Two round holes in the side wall of a robot arm's elbow housing have to be closed against dust, and each gets one of these, so 1,600 are needed a year. Each hole is reamed to 8 mm with at least 7 mm of free depth, and opens in a flat spot-faced seat 14.5 mm across, sunk 0.5 mm into the painted aluminium wall. The part sees only a brushing hand or sleeve indoors, but it must stay put while the arm shakes, and it is fitted from outside, since nobody can reach behind the wall. As the elbow bends, a cheek of the upper arm's fork sweeps over both seats, 4.5 mm off the wall, and the part must stay clear of it.

It can only be pushed in from outside, so it has to hold itself. I give it a 4 mm stem with three lands of 8.09 mm, separated by grooves of 7.7 mm. In the 8 mm hole the lands are squeezed by 0.09 mm, and the grooves give the plastic somewhere to go. The stem's end tapers to 7.2 mm so that it finds the hole.

The head is 14 mm across, which leaves 0.25 mm all round in the spot face. It is 3.5 mm thick and so stands about 3 mm proud; its edges have 0.8 mm chamfers, so a sleeve slides over. That leaves 1.5 mm to the fork's cheek, so each cap has to be pushed home until its head lies on the seat.

Acetal is springy enough for the lands and turns cleanly. At 1,600 a year I turn it complete from rod, in white, and need neither a mould nor paint.

The model, in CadQuery:

```python
"""Round cap."""

import cadquery as cq

WALL = 4
CAP_D = 14
CAP_STEM = 8
CAP_H = 3.5

CAP_BARBS = [(CAP_STEM / 2 + r, z + 1.2 * k - WALL) for k in range(3) for r, z in ((0.045, 0.7), (0.045, 1), (-0.15, 1.4))]
STEM = [(0, -WALL), (CAP_STEM / 2 - 0.4, -WALL), *CAP_BARBS[:-2], (CAP_STEM / 2 + 0.045, 0), (0, 0)]

stem = cq.Workplane("XZ").polyline(STEM).close().revolve(360, (0, 0, 0), (0, 1, 0))

cap = (
    cq.Workplane("XY")
    .circle(CAP_D / 2)
    .extrude(CAP_H)
    .edges("%CIRCLE")
    .chamfer(0.8)
    .union(stem)
)

result = cap
```
